The sun roof of a small boat is an inflatable slab at 0.5 bar, 2,770 by 1,676 mm and 120 mm thick, with corners of radius 200. Drop threads tie its two skins together all over and keep them flat. Its underside is the subject here. Edge bands rounded to 44 mm have flat flanges that reach 74 mm in from the edge. Solar panels and a walkway take up the top, and the crew sits below. The slab needs a filling valve and a relief valve, each with a 40 mm thread and a 64 mm flange. Cloth slings are bonded to this face more than 700 mm either side of the centreline. Yearly need: 150.

Panels and feet take up the top, so both valves go in this face, where the crew can reach them from the cabin.

The skin is 1.2 mm coated cloth, drawn as 2 mm, cut flat with its holes in one pass of the knife. It ends where the edge starts to curve, 44 mm in, so it measures 2,682 by 1,588 mm with 156 mm corners. It laps the bands' flanges by 30 mm; the pull of 0.05 MPa × 60 mm = 3 N/mm puts 0.1 MPa on that bond.

The two holes are 41 mm, a loose fit for the 40 mm threads. They lie 600 mm to port, so the flanges stay 68 mm clear of the sling, and near the stern, 2,400 and 2,520 mm from the front edge. The 120 mm between them leaves 56 mm between the flanges.

The model, in build123d:

```python
"""Roof lower skin. x points aft from 1070 behind the slab's front edge, y to starboard from the centreline, z up from the face toward the cabin."""

from collections import namedtuple
from build123d import *

CLOTH = 2
TAPE = 1  # one ply: seam tapes, angle strips and patches
VALVE_HOLE, RELIEF_AHEAD = 41, 120  # each chamber has a relief valve so far ahead of its filling valve
GAP = 1680  # between the walls
SPAN = GAP / 2 - TAPE
Slab = namedtuple("Slab", "corners thick radius valve cut cut_radius", defaults=(None, 0))
ROOF_FRONT, ROOF_AFT = -1070, 1700


def oblong(x0, x1, half, radius, half_aft=None):
    half_aft = half_aft or half
    return [(x0, -half, radius), (x1, -half_aft, radius), (x1, half_aft, radius), (x0, half, radius)]


ROOF = Slab(oblong(ROOF_FRONT, ROOF_AFT, SPAN - TAPE, 200), 120, 44, (1450, -600))  # its slings lie between it and the walls


def outline(corners, inset=0):
    """A polygon with a radius at each corner, moved inward by inset."""
    with BuildSketch() as face:
        Polygon(*[c[:2] for c in corners], align=None)
        for x, y, radius in corners:
            if radius:
                fillet(face.vertices().sort_by_distance((x, y, 0))[0], radius)
        if inset:
            offset(amount=-inset, kind=Kind.INTERSECTION)
    return face.sketch


def skin_face(slab, more=0):
    face = outline(slab.corners, slab.radius + more)
    return face - outline(slab.cut, -slab.cut_radius - more) if slab.cut else face


def valve_holes(slab):
    return [slab.valve, (slab.valve[0] - RELIEF_AHEAD, slab.valve[1])]


slab = ROOF
valve = True

with BuildPart() as piece:
    extrude(skin_face(slab), CLOTH, dir=(0, 0, 1))
    if valve:
        with Locations(*valve_holes(slab)):
            Hole(VALVE_HOLE / 2)

result = piece.part
```
